On rough ground, a rover's suspension arms swing until something stops them. Design the piece on the arm's shaft that meets a fixed pin at each end of the swing.

- Shaft: hexagon, 19.05 mm across flats. At mid-swing one of its corners points at the pin.
- Pin: 10 mm in diameter, parallel to the shaft, 30 mm from its axis. At mid-swing it lies on the part's centre line.
- Swing: 20 degrees each way.
- Axial room at the pin: 6 mm.
- In the same plane, two fixed nuts, 7 mm across flats, stand 37 mm from the axis at 74 and 106 degrees from the pin. Another, 10 mm across flats, stands 30 mm out, opposite the pin.
- Just beyond the pin, and square to the line from the axis to it, lies the flat face of a frame tube, 38.1 mm from the axis.
- Torque at either stop: 50 N m, knocks included.
- Outdoor use; four needed a year.

At 30 mm radius, 50 N m is 1.7 kN on the pin. That rules out a print, so I cut a flat fork from 5 mm S355 by laser and have it zinc-plated. Five millimetres leaves 0.5 mm each side in the room given.

Each horn's inner face is parallel to a line 20 degrees from the centre, set off by the pin's 5 mm radius. At the end of the swing the face therefore lies flat along the pin's side. The horns are 10 mm wide and root 9 mm inside the contact: 1,670 × 9 / (5 × 10² / 6) = 180 MPa, about half of yield.

The notch's floor stays at least 5 mm clear of the pin. The horns end 36 mm out, and at full swing their outer corners still miss the nearer nut. Their ends clear the frame tube by 2 mm. The hub is 32 mm across, which leaves 4.9 mm outside the corners of the 19.2 mm hexagon.

CAD program (build123d, mm):

```python
"""Rocker stop fork. Keyed to a pivot's shaft; its horns meet a pin at each end of the swing."""

from math import cos, radians, sin
from build123d import *

ROCKER_HEX = 19.05  # 3/4 inch across flats
ROCKER_SWING = 20
STOP_R = 30
STOP_PIN_D = 10
STOP_THICK = 5
SUB = Mode.SUBTRACT


def polar(r, angle, centre=(0, 0)):
    return (centre[0] + r * cos(radians(angle)), centre[1] + r * sin(radians(angle)))


def outline(points, radius=0):
    """A polygon, counter-clockwise whichever way it is given, with rounded corners."""
    points = [tuple(p) for p in points]
    if sum(a[0] * b[1] - a[1] * b[0] for a, b in zip(points, points[1:] + points[:1])) < 0:
        points.reverse()
    with BuildSketch() as sketch:
        Polygon(*points, align=None)
        if radius:
            fillet(sketch.vertices(), radius)
    return sketch.sketch


def hexagon(across):
    with BuildSketch() as sketch:
        RegularPolygon(across / 2, 6, major_radius=False)
    return sketch.sketch


swing = ROCKER_SWING
toward_pin = 0
shaft = ROCKER_HEX

reach, horn = STOP_R + 6, 10
side = [polar(STOP_PIN_D / 2 + gap, swing + 90, polar(r, swing)) for r, gap in ((STOP_R - 9, 0), (reach, 0), (reach, horn), (0, horn))]
with BuildPart() as fork:
    with BuildSketch():
        add(outline(side + [(x, -y) for x, y in side[::-1]], 1.5).rotate(Axis.Z, toward_pin))
        Circle(STOP_PIN_D / 2 + horn + 1)
        add(hexagon(shaft + 0.15), mode=SUB)
    extrude(amount=STOP_THICK)

result = fork.part
```
